A clear cover closes the ball channel of a table tennis ball launcher, and the player takes it off by hand to free a stuck ball. Five of these screws hold it, so 100,000 are needed a year. From the cover's outer face inward, each screw passes a 3 mm ear with a 4.4 mm hole, then enters an M4 brass insert 6 mm long, with 3 mm of free depth behind it. The nearest wall of the cover rises 7.5 mm from the screw's axis. A jammed feeder can push on the cover with about 25 N. The screw is turned with bare fingers, often, in a dry room.

Fingers are the only tool, so the head is a knurled cylinder, 8.5 mm across and 4 mm high. That leaves over 3 mm to the cover's nearest wall. The shank is 8 mm long: 3 mm for the ear and 5 mm in the insert, more than one diameter of thread. It ends inside the insert, so it can't bottom in the hole.

Even if one screw took the whole 25 N, an M4 thread with its stress area of 8.8 mm² would see 3 MPa. Strength decides nothing here, and soft cold-heading steel will do, nickel-plated against damp hands. At 100,000 a year the screw is headed from wire, and thread and knurl are rolled. The shank is 3.55 mm under the head and before rolling. The point tapers to 3 mm over its last 0.5 mm, which helps it to find the insert.

CAD program (CadQuery, mm):

```python
"""Cover screw."""

import cadquery as cq

M4_BLANK = 3.55  # the shank, before its thread is rolled


def thumb_screw(head, high, length):
    return (
        cq.Workplane("XZ")
        .polyline([
            (0, -length),
            (1.5, -length),
            (2, 0.5 - length),
            (2, -1.2),
            (M4_BLANK / 2, -1),
            (M4_BLANK / 2, 0),
            (head / 2, 0),
            (head / 2, high),
            (0, high),
        ])
        .close()
        .revolve(360, (0, 0, 0), (0, 1, 0))
        .faces(">Z")
        .edges()
        .fillet(0.6)
    )


COVER_SCREW = (8.5, 4, 8)

result = thumb_screw(*COVER_SCREW)
```
